Four times a year a handler needs the shaft on which its tube arm swings through 45°, about 80 times an hour. From the shaft's middle, a 20 mm wide crank with a 12 mm bore sits centrally, loose sleeves fill the space on both sides, and two 6001 bearings (12 x 28 x 8 mm) lie between 40 and 48 mm out. The worst load comes when the cylinder holds the crank against its end stop: 157 N of push and 241 N from the stop act at right angles, so take 300 N at the middle; the bearings' inner rings must not walk off the ends.

Crank, sleeves and bearings all have to slide on, so the shaft is a plain 12 mm bar without shoulders. The sleeves set the distances instead. It is 96 mm long and ends flush with the outer faces of the bearings.

Each end has, on the axis, a 4.2 mm hole 11.6 mm deep, tapped M5 for 10 mm, for a screw and a wide washer that keep the inner ring on. With plain ends the inner rings can walk off, as nothing else on the shaft holds them outward. This avoids ring grooves and any length beyond the bearings. Chamfers of 0.5 mm lead the rings on.

With 88 mm between bearing centres, 300 N gives 300 x 88 / 4 = 6.6 N m. On a 12 mm round that is 39 MPa, low for C45. The bar is turned, and nickelled against rust.

CAD program (build123d, mm):

```python
"""Tilt shaft, with an M5 thread in each end."""

from collections import defaultdict
from build123d import *

UP, DOWN = (0, 0, 1), (0, 0, -1)
CUT = Mode.SUBTRACT
SHAFT_D = 12
BEARING_W = 8
BLOCK_IN = 32
BLOCK_T = 16
BEARING_Y = BLOCK_IN + BLOCK_T - BEARING_W


def disc(d, x=0, y=0, sides=0):
    """A circle, or a polygon of that width across its flats."""
    with BuildSketch() as sketch:
        with Locations((x, y)):
            RegularPolygon(d / 2, sides, major_radius=False) if sides else Circle(d / 2)
    return sketch.sketch


def along_z(sketch, z0, z1, mode=Mode.ADD):
    """Extrudes a sketch in x and y."""
    extrude(Plane.XY.offset(z0) * sketch, amount=z1 - z0, dir=UP, mode=mode)


class EndThread:
    """An M5 thread for the screw and washer that keep a bearing's inner ring on."""
    kind, d, pitch, depth, through, sink = "tap", 5, 0.8, 10, False, 0

    def __init__(self, at, way):
        self.at, self.way = at, way


HOLES = defaultdict(list)
HOLES["Tilt shaft"] = [EndThread((0, 0, -BEARING_Y - BEARING_W), UP), EndThread((0, 0, BEARING_Y + BEARING_W), DOWN)]


def pilot_depth(hole):
    """How deep the drill runs, at its full diameter, under a blind thread or dowel seat."""
    return hole.depth + (2 * hole.pitch or 1)


def pilot_d(hole):
    """The drill that goes before the tap or the reamer."""
    return round(hole.d - (hole.pitch or (0.2 if hole.through else 0.1)), 1)


def holes(piece):
    """Cuts the piece's hole patterns, with their counterbores and the pilots of blind threads."""
    patterns, lead = defaultdict(list), 0.02
    for hole in HOLES[piece]:
        mouth = Plane(hole.at, z_dir=hole.way).offset(-lead).location
        patterns[hole.d, hole.depth + lead * hole.through].append(mouth)
        if hole.sink:
            patterns[hole.sink_d, hole.sink].append(mouth)
        if hole.kind in ("tap", "ream") and not hole.through:
            patterns[pilot_d(hole), pilot_depth(hole)].append(mouth)
        if hole.kind == "clear" and not hole.through and hole.d > 5:
            with Locations(mouth * Pos(0, 0, lead + hole.depth)):
                Cone(hole.d / 2, 0, 0.3 * hole.d, align=(Align.CENTER, Align.CENTER, Align.MIN), mode=CUT)  # the drill's point
    for (d, depth), mouths in patterns.items():
        with Locations(*mouths):
            Cylinder(d / 2, lead + depth, align=(Align.CENTER, Align.CENTER, Align.MIN), mode=CUT)


with BuildPart() as part:
    along_z(disc(SHAFT_D), -BEARING_Y - BEARING_W, BEARING_Y + BEARING_W)
    chamfer(part.edges().filter_by(GeomType.CIRCLE), 0.5)
    holes("Tilt shaft")

result = part.part
```
